Upright plate that joins a mowing head to the sole it slides on, one at each end of the head.

- Datum: x forward, z up, in mm.
- The sole is a strip 40 mm wide and 8 mm thick, welded under the plate, with 9 mm of its width outside it. Its top face runs (1085, 31), (1450, 31), (1546, 79), (1622, 163), and its two bends have an inside radius of 20.
- The plate lies flat on the outside of the head's end plate, which ends at z = 55 below, stands 1 mm above the sole's steep last leg and has 11 mm holes at (1135, 95), (1250, 95) and (1470, 92).
- A belt guard begins at z = 142. Stay below it.
- Load: 3.2 kN upward from the sole, anywhere along it, knocks included.
- Soil, stones and wet grass. The sole wears out, so both must come off together with ordinary spanners.
- 120 a year, for left and right.

The plate is flat, so one shape fits both ends of the head: 6 mm S355, laser-cut and powder-coated. Three M10 bolts through 11 mm holes hold it, and a worn sole comes off with it.

The lower edge follows the sole's top face for a continuous weld along the outer side. On the inner side the weld stops at x = 1500: farther forward the end plate comes down to 1 mm above the sole, and would sit on the bead. At the two bends it is rounded to 22 mm, a little more than the strip's 20, so that it drops into the bends without riding up on them.

The plate ends at about x = 1590. A knock on the strip's free nose closes the 1 mm gap and lands on the end plate.

Above, the plate rises to z = 125 and 112 round the bolts and drops to 66 between them. The remaining web is 35 mm high. With 3.2 kN midway between bolts 220 mm apart, the bending is 176 N m on 1,225 mm³, or 144 MPa, before the welded sole helps.

Ahead of the last bolt the plate is only 18 mm high, falling to 13, and needs the sole. With 3.2 kN at the plate's end, 82 mm ahead of the 18 mm section, the bending is 262 N m. The plate alone has 324 mm³ there and would see 810 MPa; with a new sole welded on it is about 970 mm³, or 270 MPa, against the 355 MPa of S355. A worn sole bends further, until it lands on the end plate.

The part in CadQuery (millimetres):

```python
"""Skid plate."""

import cadquery as cq

CLEAR = {3: 3.4, 4: 4.5, 6: 6.6, 8: 9, 10: 11, 12: 13.5, 14: 15.5, 16: 17.5}
SKID_T = 6
SKID_BOLTS = [(1135, 95), (1250, 95), (1470, 92)]

RUNNER_LINE = [(1085, 31), (1450, 31), (1546, 79), (1622, 163)]  # the sole's top face

top = [(1581, 137), (1538, 90), (1500, 76), (1494, 112), (1450, 112), (1440, 66), (1310, 66), (1296, 125), (1095, 125)]

result = (
    cq.Workplane("XZ")
    .polyline([(1095, RUNNER_LINE[0][1]), *RUNNER_LINE[1:3], (1590, 127.6), *top])
    .close()
    .pushPoints(SKID_BOLTS)
    .circle(CLEAR[10] / 2)
    .extrude(SKID_T / 2, both=True)
    .edges("|Y")
    .filter(lambda e: e.Center().z < 80 and round(e.Center().x, 3) in (RUNNER_LINE[1][0], RUNNER_LINE[2][0]))
    .fillet(22)
)
```
